This lid closes the electronics box of a line robot, and carries its pinch rollers and solar panel. The datum is the sealing face under the roller post's centre; x runs along the box, y to the rear, z up.

- Box: 180 × 91, centred at y = -12.5, walls 5 at the ends and 3 at the sides, corner posts 12 square from the outside. M4 threads at x = ±84.5, y = -52.5 and 27.5. The gasket is 2 thick and works at 1.3, with metal contact for bonding.
- Roller post: foot 48 × 22.8 at z = 12, M5 screws at (±18.5, -4), 4 mm dowels at (±18.5, 6.5).
- Load: 435 N down, up to 39 off centre along x.
- Panel brackets: upright sheets whose inner faces lie at x = ±72, with M4 screws at y = -12, 2 and 16, z = 13.
- Switch: 16 mm, at (-47, -29).
- Leads run just under the sealing face, except within 9 of the long sides and 14 of the ends.
- IP65, -10 to +60 °C. 150 a year.

Roller post, brackets and seal all need true faces on one piece, so the lid is milled from 6061-T6 plate. It is 6 thick, with a raised seat that brings the post's foot to 12. That depth takes blind M5 threads without piercing the box.

On each side of the seat the underside is pocketed to a 3 mm skin, which saves mass and suits the switch. A 4 mm lip inside the rim locates the lid with 1 mm of play and stiffens it. It stays within 9 of the long sides and 14 of the ends, clear of the leads.

The lid bears on four pads, 1.3 high, round its screws; they set the gasket's squeeze and carry the bond. With 435 N at 39 off centre, one end takes 318 N. At the pocket's edge that is 318 × 56.5 mm = 18 N·m, about 70 MPa in skin, rims and lip together.

Two ribs, 8 thick and 13 high, take the bracket screws crosswise, so no thread enters the box. Sealing face and seat stay free of paint.

The part in CadQuery (millimetres):

```python
"""Body lid."""

import cadquery as cq

LEAD = 0.5  # lead-in chamfer of seats and pilots
TIGHT = 0.02
GASKET_GAP = 1.3
GASKET_STOP = {3: 5.5, 4: 7}
PITCH = {2: 0.4, 3: 0.5, 4: 0.7, 5: 0.8, 6: 1, 8: 1, 10: 0.75, 12: 1.5, 16: 1.5}  # ISO metric; from M8 on the fine threads of sensors, sockets and glands
CLEAR = {2: 2.4, 3: 3.4, 4: 4.5, 5: 5.5, 6: 6.6}  # ISO 273, medium
DOWEL_D, DOWEL_L = 4, 10  # ISO 2338
CARRIAGE_Y = (33, 56)
BOX_L, BOX_W, BOX_R = 180, 91, 4
BOX_Y = CARRIAGE_Y[0] - BOX_W / 2
LID_T = 6
LID_LIP = 4
LID_EDGE = 1.5
WALL_END, WALL_LONG, POST, POST_SCREW, LIP_PLAY = 5, 3, 12, 5.5, 1  # the lips leave room for the extrusion's tolerance
HANG_X = BOX_L / 2 - POST_SCREW
BOX_SCREWS = [(s * HANG_X, BOX_Y + t * (BOX_W / 2 - POST_SCREW)) for s in (1, -1) for t in (1, -1)]
RIB_X, RIB_T, RIB_H, RIB_SCREW_Y = 72, 8, 13, (-12, 2, 16)
LID_POCKET = (28, 76)
LID_RIM = 9
SKIN = 3
SWITCH_AT, SWITCH_D = (-47, -29), 16
CARRIER_SCREW, CARRIER_DOWEL = (18.5, -4), (18.5, 6.5)
SEAT_W, SEAT_Y, SEAT_H = 52, (-14, 14), 6
SIDES = (1, -1)


def tap_runout(d):
    """How much deeper than its thread a blind hole is drilled."""
    return 2 * PITCH[d]


def block(x0, x1, y0, y1, z, height, radius):
    """An upright block with rounded corners, standing on z."""
    return (
        cq.Workplane("XY", origin=((x0 + x1) / 2, (y0 + y1) / 2, z))
        .rect(x1 - x0, y1 - y0)
        .extrude(height)
        .edges("|Z")
        .fillet(radius)
    )


BOX_FRONT, BOX_BACK = BOX_Y - BOX_W / 2, BOX_Y + BOX_W / 2


def make_lip():
    """Fills the shell's hollow, between its four screw posts."""
    length, width = BOX_L - 2 * (WALL_END + LIP_PLAY), BOX_W - 2 * (WALL_LONG + LIP_PLAY)
    post_x, post_y = BOX_L / 2 - POST - LIP_PLAY, BOX_W / 2 - POST - LIP_PLAY

    def at_post(edge):
        c = edge.Center()
        return abs(abs(c.x) - post_x) < 0.1 and abs(abs(c.y - BOX_Y) - post_y) < 0.1

    plane = cq.Workplane("XY", origin=(0, BOX_Y, -LID_LIP))
    lip = plane.rect(length, 2 * post_y).extrude(LID_LIP)
    lip = lip.union(plane.rect(2 * post_x, width).extrude(LID_LIP))
    lip = lip.edges("|Z").filter(lambda e: not at_post(e)).fillet(1)
    lip = lip.edges("|Z").filter(at_post).fillet(3.5 + LIP_PLAY)
    lip = lip.faces("<Z").edges().chamfer(LEAD)
    return lip.cut(block(-LID_POCKET[1], LID_POCKET[1], BOX_FRONT + LID_RIM, BOX_BACK - LID_RIM, -LID_LIP, LID_LIP, 5))


RIB_SCREW_Z = LID_T + RIB_H / 2 + 0.5


def make_rib():
    rib = block(RIB_X - RIB_T, RIB_X, RIB_SCREW_Y[0] - 12, RIB_SCREW_Y[-1] + 10, LID_T, RIB_H, 2)
    # bracket screws
    screws = (
        cq.Workplane("YZ", origin=(RIB_X, 0, 0))
        .pushPoints([(y, RIB_SCREW_Z) for y in RIB_SCREW_Y])
        .circle(4 / 2)
        .extrude(-RIB_T)
    )
    return rib.cut(screws)


def make_body_lid():
    """Carries the rollers on its seat and the panel brackets on its ribs."""
    lid = block(-BOX_L / 2, BOX_L / 2, BOX_FRONT, BOX_BACK, 0, LID_T, BOX_R)
    lid = lid.faces(">Z").edges().chamfer(LID_EDGE)
    lid = lid.union(make_lip())

    # A pad round each screw, as high as the squeezed gasket
    stops = cq.Workplane("XY").pushPoints(BOX_SCREWS).circle(GASKET_STOP[4] / 2).extrude(-GASKET_GAP)
    lid = lid.union(stops)

    lid = lid.union(block(-SEAT_W / 2, SEAT_W / 2, *SEAT_Y, LID_T, SEAT_H, 5))
    rib = make_rib()
    pocket = block(*LID_POCKET, BOX_FRONT + LID_RIM, BOX_BACK - LID_RIM, 0, LID_T - SKIN, 5)
    lid = lid.union(rib).union(rib.mirror("YZ"))
    lid = lid.cut(pocket).cut(pocket.mirror("YZ"))

    # shell screws and main switch
    lid = (
        lid.copyWorkplane(cq.Workplane("XY", origin=(0, 0, LID_T)))
        .pushPoints(BOX_SCREWS)
        .hole(CLEAR[4], LID_T + GASKET_GAP)
        .pushPoints([SWITCH_AT])
        .hole(SWITCH_D + 0.3, SKIN)
    )

    # carrier screws and dowels
    screws = [(s * CARRIER_SCREW[0], CARRIER_SCREW[1]) for s in SIDES]
    dowels = [(s * CARRIER_DOWEL[0], CARRIER_DOWEL[1]) for s in SIDES]
    dowel_d = DOWEL_D - TIGHT
    return (
        lid.copyWorkplane(cq.Workplane("XY", origin=(0, 0, LID_T + SEAT_H)))
        .pushPoints(screws)
        .hole(5, 8.3)
        .pushPoints(screws)
        .hole(5 - PITCH[5], 8.3 + tap_runout(5))
        .pushPoints(dowels)
        .cskHole(dowel_d, dowel_d + 2 * 0.3, 90, DOWEL_L / 2)
    )


result = make_body_lid()
```
